In the tip of each robot finger a nylon strap, 3.5 x 0.4 mm, lies on the floor of a small metal channel and has to be clamped there, so that it can pull and push the fingertip with up to 83 N. This part does the clamping. From the fingertip's pivot, the channel's floor is 4.2 mm to the palm side, 0.8 mm thick, and ends 10.5 mm ahead; the channel is 6 mm wide inside, and its bends along the floor have an inside radius of 0.8 mm. A countersunk tapping screw, 1.6 x 5 mm with a point 1.3 mm long, comes up through floor and strap 8.4 mm ahead. As the joint bends, two toes of the neighbouring link sweep through the channel. They stand 3.9 mm apart and reach 7.3 mm from the pivot. Nearer the pivot than 6.5 mm the strap must be free to arch off the floor. The part is handled indoors by children. Yearly need: 2,500.

The screw cuts its own thread, and the part is a small block that children touch, so I mould it in PA6, with a pilot hole of 1.3 mm. After floor and strap, 3.8 mm of the screw is left in a block 4.3 mm high. The last 1.3 mm is its point, so 2.5 mm of full thread bites.

The block is 5.7 mm wide. At its foot the channel's bends leave it 0.04 mm a side, and so keep it from turning more than 2 degrees on its single screw. A bend with an inside radius over 0.9 mm would hold the foot off the strap. The block starts 7.4 mm from the pivot, just outside the sweep of the toes, and ends flush with the fingertip.

A nose 3.4 mm wide reaches on between the toes, with about 0.2 mm a side, to 3.5 mm from the pivot. Its underside begins to rise at 6.5 mm and ends 1.4 mm up, which leaves the strap room to arch.

The mould parts at the foot, the widest face. From there the sides have 1 degree of draft, and the outer edges are rounded.

CAD program (CadQuery, mm):

```python
"""Tie head. Clamps the end of a tie on the floor of a fingertip, between whose cheeks it cannot turn.

The fingertip's pivot is the z axis; x runs ahead and +y to the palm side, so the foot faces +y."""

import cadquery as cq

LINK_SHEET = 0.8
LINK_DEPTH = 5  # pivot to the outside of the floor
FLOOR = LINK_DEPTH - LINK_SHEET
TIP_L = 10.5
TIE_T = 0.4
HEAD_X, HEAD_W, HEAD_H, HEAD_R, HEAD_DRAFT = 7.4, 5.7, 4.3, 0.5, 1  # the head begins beyond the sweep of the toes, and ends with the fingertip
NOSE_X, NOSE_W, NOSE_LIFT = 3.5, 3.4, 1.4  # its nose lies between the toes, and rises clear of the tie
HEAD_FOOT, HEAD_GRIP = FLOOR - TIE_T, 6.5  # it presses the tie on the floor from here on
HEAD_SCREW_X, HEAD_PILOT = 8.4, 1.3


def drafted_block(start, end, width):
    """A block from start to end along x, with round corners, drafted from the foot."""
    plan = cq.Sketch().rect(end - start, width).vertices().fillet(HEAD_R + 0.2)
    return (
        cq.Workplane("XZ", origin=((start + end) / 2, HEAD_FOOT, 0))
        .placeSketch(plan)
        .extrude(HEAD_H, taper=HEAD_DRAFT)
    )


def tie_head_outside():
    """The block and its nose, drafted from the foot."""
    block = drafted_block(HEAD_X, TIP_L, HEAD_W)
    nose = drafted_block(NOSE_X, HEAD_SCREW_X, NOSE_W)  # ends within the block
    return block.union(nose).faces("<Y").edges().fillet(HEAD_R)


nose_relief = (
    cq.Workplane("XY")
    .polyline([(NOSE_X, HEAD_FOOT - NOSE_LIFT), (HEAD_GRIP, HEAD_FOOT), (NOSE_X, HEAD_FOOT)])
    .close()
    .extrude(NOSE_W, both=True)
)
pilot = (
    cq.Workplane("XZ", origin=(HEAD_SCREW_X, 0, 0))
    .circle(HEAD_PILOT / 2)
    .extrude(LINK_DEPTH, both=True)
)

result = tie_head_outside().cut(nose_relief).cut(pilot)
```
